- Encloses the motor on a robot's elbow, with its plugs and leads.
- Datum: elbow axis, on the first link's top face; x toward the shoulder.
- Motor: upright on the axis, 86 mm tall, 60 mm square with corners cut to 78 mm across. The corners point along x and y.
- Leads: two of 5 mm rise from a hole at x = 65 and bend to the plugs on the motor's +x side.
- M3 threads in the link: (−31, ±30), (16.5, ±43) and (86, ±26.5).
- The tool head's flat back swings round the axis at 97 mm, to within 50° of +x on either side.
- No working load; it moves with the arm and may be knocked.
- Removed from above for motor service.
- Indoors; 200 a year.

A round cap that took in the leads would be over 140 mm wide and mostly empty. This one is an oblong: R46 round the motor, stretched 52 mm toward the shoulder, where the plugs and the cable hole are. At the head's closest angle the flange reaches 52 × cos 50° + 49.5 = 83 mm, inside the 97 mm that is free.

A356 is sand cast with 4 mm walls and 1° of draft. At the motor's top the inside radius is still 40.5 mm, 1.5 mm more than its corners need. The cap is 107 mm high and leaves 17 mm over the motor.

The flange is only 3.5 mm wide, so the screws sit in 9 mm grooves down the wall. The front grooves bulge inward opposite the motor's flats, where there is room. The flange is the only machined face.

CAD program (build123d, mm):

```python
"""Elbow cap."""

import functools
import math
from build123d import *

CLEAR = {3: 3.4, 4: 4.5, 5: 5.5, 6: 6.6, 8: 9, 10: 11}  # ISO 273 clearance holes
DRAFT, BLEND = 1.5, 2  # of sand castings: degrees, and the radius of inside corners
CAP_LENGTH, CAP_R, CAP_H, CAP_WALL, CAP_FLANGE_R, CAP_FLANGE_T, CAP_EDGE, CAP_GROOVE = 52, 46, 107, 4, 49.5, 7, 7, 9
CAP_SCREWS = [(x, s * y) for x, y in ((-31, 30), (16.5, 43), (86, 26.5)) for s in (-1, 1)]  # from the elbow axis
UP = (0, 0, 1)
DOWN = (0, 0, -1)
LOW = (Align.CENTER, Align.CENTER, Align.MIN)
CUT = Mode.SUBTRACT
AXIS = [(0, 0)]


def polar(r, angle, centre=(0, 0)):
    return centre[0] + r * math.cos(math.radians(angle)), centre[1] + r * math.sin(math.radians(angle))


def level(points, z, x=0, y=0):
    """Points of a plan, at height z and moved by x and y."""
    return [(px + x, py + y, z) for px, py in points]


def band(*circles):
    """The sketch that a band encloses, drawn taut round circles (x, y, radius) listed anticlockwise."""
    pairs = list(zip(circles, circles[1:] + circles[:1]))
    turns = [math.degrees(math.atan2(b[1] - a[1], b[0] - a[0]) - math.acos((a[2] - b[2]) / math.dist(a[:2], b[:2]))) for a, b in pairs]
    with BuildSketch() as sketch:
        with BuildLine():
            for k, (a, b) in enumerate(pairs):
                start, end = turns[k - 1], turns[k]
                ThreePointArc(polar(a[2], start, a), polar(a[2], start + (end - start) % 360 / 2, a), polar(a[2], end, a))
                Line(polar(a[2], end, a), polar(b[2], end, b))
        make_face()
    return sketch.sketch


def laid(sketch, axis, at):
    """A sketch laid square to an axis: it reads (x, y) along z, (x, z) along y and (y, z) along x."""
    return {"z": Plane.XY.offset(at), "y": Plane.XZ.offset(-at), "x": Plane.YZ.offset(at)}[axis] * sketch


def drafted(plan, z0, z1, angle=DRAFT, mode=Mode.ADD):
    """A body from z0 to z1 whose plan(grow) draws in by the draft on the way."""
    loft([laid(plan(0), "z", z0), laid(plan(-abs(z1 - z0) * math.tan(math.radians(angle))), "z", z1)], ruled=True, mode=mode)


def blend(part, z, r, where=lambda edge: True):
    """Rounds the inside corners where walls stand on the face that looks up at height z."""
    floor = [face for face in part.faces().filter_by(Plane.XY) if abs(face.center().Z - z) < 1e-4 and face.normal_at().Z > 0]
    walls = [edge for face in part.faces() if face.bounding_box().max.Z > z + 0.1 for edge in face.edges()]
    fillet([edge for face in floor for edge in face.edges() if where(edge) and any(edge.is_same(other) for other in walls)], r)


def bar(d, z0, z1, at=AXIS, mode=Mode.ADD):
    with Locations(*level(at, z0)):
        Cylinder(d / 2, z1 - z0, align=LOW, mode=mode)


def bore(d, z0, z1, at=AXIS):
    bar(d, z0, z1, at, CUT)


def boss(d, z0, z1, at=AXIS, mode=Mode.ADD):
    """A cast boss or cored hole, d across at z1 and wider by the draft toward z0."""
    with Locations(*[Plane(p, z_dir=UP if z1 > z0 else DOWN) for p in level(at, z0)]):
        Cone(d / 2 + abs(z1 - z0) * math.tan(math.radians(DRAFT)), d / 2, abs(z1 - z0), align=LOW, mode=mode)


def grooved_cover(plan, flange, flange_t, height, wall, draft, edge, screws, groove):
    """The body and the room of a cast cover with a flange, and a groove down its wall to each screw."""
    with BuildPart() as room:
        drafted(lambda g: plan(g - wall), 0, height - wall, draft)
        fillet(room.faces().sort_by(Axis.Z)[-1].edges(), edge - wall)
        boss(groove + 2 * wall, height, 0, screws, CUT)
    with BuildPart() as body:
        drafted(plan, 0, height, draft)
        fillet(body.faces().sort_by(Axis.Z)[-1].edges(), edge)
        drafted(lambda g: plan(g + flange), 0, flange_t, 2)
        blend(body, flange_t, BLEND)
        boss(groove, height + 1, flange_t, screws, CUT)
    return body.part, room.part


def cap_plan(r, x=0):
    return band((x, 0, r), (x + CAP_LENGTH, 0, r))


@functools.cache
def elbow_cap_casting():
    return grooved_cover(lambda g: cap_plan(CAP_R + g), CAP_FLANGE_R - CAP_R, CAP_FLANGE_T, CAP_H, CAP_WALL, 1, CAP_EDGE, CAP_SCREWS, CAP_GROOVE)


body, room = elbow_cap_casting()
with BuildPart() as cap:
    add(body)
    add(room, mode=CUT)
    bore(CLEAR[3], 0, CAP_FLANGE_T, CAP_SCREWS)

result = cap.part
```
